- Lies between a motor's thin rotor and its disc spring, quiets the rotor, and passes the torque between them.
- Rotor: flat floor inside a rim of 54 mm bore, 1.4 mm high. The web between 43 and 54 mm is thin and tends to ring. The sheet is bonded to the floor over its whole underside. Three 5 mm screw holes on radius 8.5 must stay open.
- Spring: its rim, 48 mm across, is bonded on top in a band 2 mm wide.
- Press force 175 N; torque up to 0.9 N m, reversing, without play.
- Up to 1.2 mm of height can be kept free under the spring's rim.
- Room temperature, dry.
- Each motor takes one: 1,000 a year.

Silicone sheet of 1 mm does both jobs: it damps the web and gives a little without slipping. In the bonded band the shear is 0.9 N m / (23 mm x 289 mm²) = 0.14 MPa, low for a silicone bond. A thicker sheet would wind up more under torque.

The outside is 53.5 mm, so the sheet drops into the rim with 0.25 mm to spare all round and covers nearly all of the web that rings. The bore is 24 mm, because the screw holes reach out to 22 mm across and their heads must pass.

With two plain circles and no tight fits, one stroke of a steel-rule die makes it.

CAD program (CadQuery, mm):

```python
"""Damping sheet."""

import cadquery as cq

SHEET_D, SHEET_T = 53.5, 1
SHEET_BORE = 24

result = (
    cq.Workplane("XY")
    .circle(SHEET_D / 2)
    .circle(SHEET_BORE / 2)
    .extrude(SHEET_T)
)
```
